Three long pipes run side by side inside a boiler's steam drum. One spreads feedwater, one spreads chemicals and one skims the surface. Each works through a row of small holes, so its far end must be shut. The same ends also need holding.

- Positions are from the drum's axis, toward the rear and downward. The feed pipe, 114.3 mm outside, is at 464 and 187 mm. The other two, 60.3 mm outside, are at 552 and 97 mm, and at 560 and 10 mm.
- All three end in one plane, square to the drum.
- The drum's bore is 1,600 mm. A baffle lies 318 mm below the axis.
- This end carries about 0.94 kN of pipe and water.
- The next support, 4,825 mm along, is a similar 10 mm plate. The feed pipe's inlet elbow fixes it to the drum 10,450 mm along. Feed arrives at 230 °C, and the drum is at 262 °C.
- 12 a year.

One plate holds all three pipes, because they end in the same plane. It is welded to the two thin ones and shuts them, and the feed pipe slides in a hole. It is cut from 10 mm mild steel.

The outer edge is an arc of 800 mm radius, welded to the drum's bore. The plate reaches inward to 380 mm from the axis, and from 50 mm above it to 270 mm below. That leaves at least 24 mm of plate round the feed pipe's hole and 25 mm round the other pipes for their welds, and keeps clear of the baffle.

The plate stands out from the shell like a bracket, on edge. Even with the whole load at the feed pipe, 314 mm from the shell, bending is 940 × 314 / (10 × 320² / 6) = 1.7 MPa.

Sideways it is much softer, but not soft enough to be welded to the feed pipe. The feed pipe is fixed at its elbow, and the support between gives as easily as this plate. So the cooler pipe ends up 10,450 × 13 × 10⁻⁶ × 32 = 4.3 mm short against the drum. Welded on, it would hold the plate square 314 − 57 = 257 mm from the shell, and to follow it the plate would be stressed to 3 × 195,000 × 10 × 4.3 / 257² = 380 MPa. Mild steel yields at 235 MPa, and at less when hot, so the plate would yield and its welds could crack in time.

So the feed pipe slides in a 117 mm hole, which leaves it 2.7 mm of play. That pipe's designer is asked to make it 30 mm longer, so that it passes through the plate and stands out 20 mm, and to weld a cap on its end, no wider than the pipe. The plate still shuts the other two.

The next support is welded to the feed pipe as well, and its designer is asked for the same 117 mm hole. There the pipe ends up 5,625 × 13 × 10⁻⁶ × 32 = 2.3 mm short, which would stress that plate to 3 × 195,000 × 10 × 2.3 / 257² = 204 MPa. At 262 °C mild steel yields at about 165 MPa.

CAD program (OpenSCAD, mm):

```openscad
// Sparger end plate. It closes the two thin pipes' far ends; the feed pipe slides in its hole.
// The origin lies on the drum's axis; X runs to the rear and Y up.

$fn = 720;

STEAM_INNER = 800;  // bore radius of the steam drum
BRACKET = [380, -270, 50];  // inner edge x, low y, high y
BRACKET_T = 10;
FEED_HOLE = [464, -187, 117];  // x, y, diameter; the feed pipe is 114.3 outside
eps = 1;

// A plate across the steam drum, trimmed to its bore, with round holes [x, y, d].
module drum_gusset(span, heights, thickness, holes = []) {
    linear_extrude(thickness)
        difference() {
            intersection() {
                translate([span[0], heights[0]])
                    square([span[1] - span[0] + eps, heights[1] - heights[0]]);
                circle(STEAM_INNER);
            }
            for (hole = holes)
                translate([hole[0], hole[1]])
                    circle(d = hole[2]);
        }
}

drum_gusset([BRACKET[0], STEAM_INNER], [BRACKET[1], BRACKET[2]], BRACKET_T, [FEED_HOLE]);
```
